The counterweight of a tonearm slides on a stub. This rod runs above the stub, keeps the weight from turning and gives its locking thumbscrew something to bite on. Zero is the rear face of the arm's pivot block.

The block has a hole 4.05 across and 10.5 deep. The weight's carrier has a 4.2 mm bore, and its rear face must stop 40 mm behind the block. A bought spring pin, 1.5 × 6, set crosswise, is to be the stop; it has to come out again for service. The carrier's M2.5 thumbscrew presses on the rod from above. The weight's case, 29.4 across, has its axis 17 below the rod's.

A hand on the weight may load the rod sideways with 10 N. 2,000 a year.

The worst load is the hand's push with the weight fully back: 10 N × 40 mm on a 4 mm rod gives 400 / 6.28 = 64 MPa at the block. Stainless 303 takes that easily, and it stays bright where the weight rubs. The thumbscrew adds no bending, since it squeezes the rod inside the carrier's own bore.

Ground 4 mm bar already fits both bores, so it is only sawn to 52 mm, cross-drilled and tumbled. It is bonded 9.5 mm deep in the block and stands out by 42.5.

The pin's 1.5 mm hole is centred at 40.75, which puts the pin's near side at 40. It leaves 1 mm of metal at the end. The pin stands out 1 mm on each side, enough to catch the carrier. The rod must be bonded with this hole level: the case's rim passes 17 − 14.7 = 2.3 mm below the rod's axis, and an upright pin would reach 3 mm down and hit it.

CAD program (CadQuery, mm):

```python
"""Weight rod, along z toward the rear. The block's rear face, the brief's zero, is at z = 24; y is level, and so is the pin's hole."""

import cadquery as cq

ROD_D, ROD_X, ROD_PIN_X = 4, (14.5, 66.5), 64.75
PIN_HOLE_D = 1.5

result = (
    cq.Workplane("XY", origin=(0, 0, ROD_X[0]))
    .circle(ROD_D / 2)
    .extrude(ROD_X[1] - ROD_X[0])
    .cut(
        cq.Workplane("XZ", origin=(0, 0, ROD_PIN_X))
        .circle(PIN_HOLE_D / 2)
        .extrude(ROD_D, both=True)
    )
)
```
